- Right wall of an air conditioner that stands through a cabinet wall. It keeps rain and dust out (IP55), from -30 to 55 °C.
- Datum: x right from the centre plane, y outdoors from the indoor face, z up from the underside; mm.
- Wall flange: seats on x = 398. Six M5 press nuts (hole 6.4) at y 28, z 50 to 1,850.
- Panels: foam 14 wide, centred on x 386, needs flat seats at y 3.5 and 476.8. Standoffs 7.1 across stand on that line: z 97, 455, 649, 1,007, 1,365 and 1,723 on both seats, 1,178 and 1,238 in front, 1,562 and 1,874 behind.
- Fan plates 740 wide pass in centrally, from front and rear.
- Roof: top at z 1,898. Its 1.5 thick eave lies over the wall from y 463.
- Drain tube, 16 across: y 408, z 24.
- 2,000 a year.

The wall has to close one flank and give the front and rear panels a flat, continuous seat. A channel does both from one sheet: 1.5 mm galvanised steel, laser cut and folded, which needs no dedicated tool at 2,000 a year. Powder coating protects it from rain, but it draws thin on a sharp edge. Left square, the cut edges would rust first and cut hands at the lips, so they are brushed to 0.3 before coating. Only the 22 holes for press nuts and standoffs stay sharp: these fill them, and need the metal at the edge to grip.

- **Lips, 25 wide.** The outside of the fold takes 3.5, so the flat begins at x 394.5 and the foam, which ends at 393, lies wholly on it. The free edges stand at x 373. With the opposite wall that leaves 746, so a 740 fan plate passes with 3 a side.
- **Thickness.** 2 mm would add about 3.9 kg: 0.98 m² x 0.5 mm x 7.85.
- **Top edge.** From y 462 outdoors it is cut 1.5 lower, so the eave lies level with the rest of the roof.
- **Holes.** Six of 6.4 take the flange's nuts, eight of 7.1 in each lip take the standoffs, and one of 16.5 passes the drain tube.

The part in FreeCAD (millimetres):

```python
"""Right side."""

import math
import FreeCAD as App
import Part
from FreeCAD import Vector

T = 1.5
T_HEAVY = 2
T_REAR = 1.2
SIDE_BEND = 2  # inside radius of the sides' lips
CLINCH_HOLE = {3: 4.2, 4: 5.4, 5: 6.4}
WIDTH, DEPTH, HEIGHT = 800, 480, 1900
WRAP = 15
SEAL_GAP = 2
SEAL_STOP = 7.1
X_SHELL, Z_ROOF = WIDTH / 2 - T_HEAVY, HEIGHT - T_HEAVY
X_IN = X_SHELL - T
Y_FRONT, Y_REAR = T + SEAL_GAP, DEPTH - T_REAR - SEAL_GAP
X_OPEN = X_SHELL - 25  # edge of the sides' lips
X_SCREW = 386
SIDE_SCREWS = [z + k * 358 for z in (97, 649, 1365) for k in (0, 1)]
PARTITION_ROW_IN = 13
Z_TERMINAL = 1122
Z_REAR_COVER = 1549
REAR_COVER_ROWS = (Z_REAR_COVER + PARTITION_ROW_IN, 1874)
X_EAVE = WIDTH / 2 + 1
Y_EAVE = DEPTH - WRAP - 2
Y_FLANGE = 42
FLANGE_SCREW_IN = 14
FLANGE_SCREWS = [360 * (k - 2.5) for k in range(6)]
COVER_BACK = 172
Z_COVER = Z_TERMINAL + COVER_BACK / 2
ENTRY_LEVELS = (-30, 30)
SPIGOT = 16
Y_DRAIN_OUT, Z_DRAIN_OUT = 408, 24

X, Y = Vector(1, 0, 0), Vector(0, 1, 0)


def bent_line(points, radius):
    """Straights through the points, with an arc at each square corner."""
    edges, last = [], points[0]
    for a, b, c in zip(points, points[1:], points[2:]):
        back, on = (a - b).normalize(), (c - b).normalize()
        start, end = b + back * radius, b + on * radius
        crown = b + (back + on) * (radius * (1 - math.sqrt(0.5)))
        edges += [Part.LineSegment(last, start).toShape(), Part.Arc(start, crown, end).toShape()]
        last = end
    return edges + [Part.LineSegment(last, points[-1]).toShape()]


FRONT_LEVELS = SIDE_SCREWS + [Z_COVER + z for z in ENTRY_LEVELS]
REAR_LEVELS = [*SIDE_SCREWS, *REAR_COVER_ROWS]


def side_sheet():
    outer = [Vector(X_OPEN, Y_FRONT, 0), Vector(X_SHELL, Y_FRONT, 0),
             Vector(X_SHELL, Y_REAR, 0), Vector(X_OPEN, Y_REAR, 0)]
    inner = [Vector(X_OPEN, Y_REAR - T, 0), Vector(X_IN, Y_REAR - T, 0),
             Vector(X_IN, Y_FRONT + T, 0), Vector(X_OPEN, Y_FRONT + T, 0)]
    section = Part.Wire([
        *bent_line(outer, SIDE_BEND + T),
        Part.LineSegment(outer[-1], inner[0]).toShape(),
        *bent_line(inner, SIDE_BEND),
        Part.LineSegment(inner[-1], outer[0]).toShape(),
    ])
    sheet = Part.Face(section).extrude(Vector(0, 0, Z_ROOF))

    cuts = [Part.makeCylinder(SEAL_STOP / 2, T, Vector(X_SCREW, Y_FRONT, z), Y) for z in FRONT_LEVELS]
    cuts += [Part.makeCylinder(SEAL_STOP / 2, T, Vector(X_SCREW, Y_REAR - T, z), Y) for z in REAR_LEVELS]
    y = Y_EAVE - T / 2
    cuts.append(Part.makeBox(2 * X_EAVE, DEPTH - y, T, Vector(-X_EAVE, y, Z_ROOF - T)))  # the roof's eave lies here
    cuts += [Part.makeCylinder(CLINCH_HOLE[5] / 2, T, Vector(X_IN, Y_FLANGE - FLANGE_SCREW_IN, HEIGHT / 2 + z), X)
             for z in FLANGE_SCREWS]
    return sheet.cut(cuts)


drain = Part.makeCylinder((SPIGOT + 0.5) / 2, T, Vector(X_IN, Y_DRAIN_OUT, Z_DRAIN_OUT), X)
side = side_sheet().cut(drain)

# Cut edges are drawn square: brush them to 0.3 before the powder, all but the holes for press nuts and standoffs
result = side.removeSplitter()
Part.show(result)
```
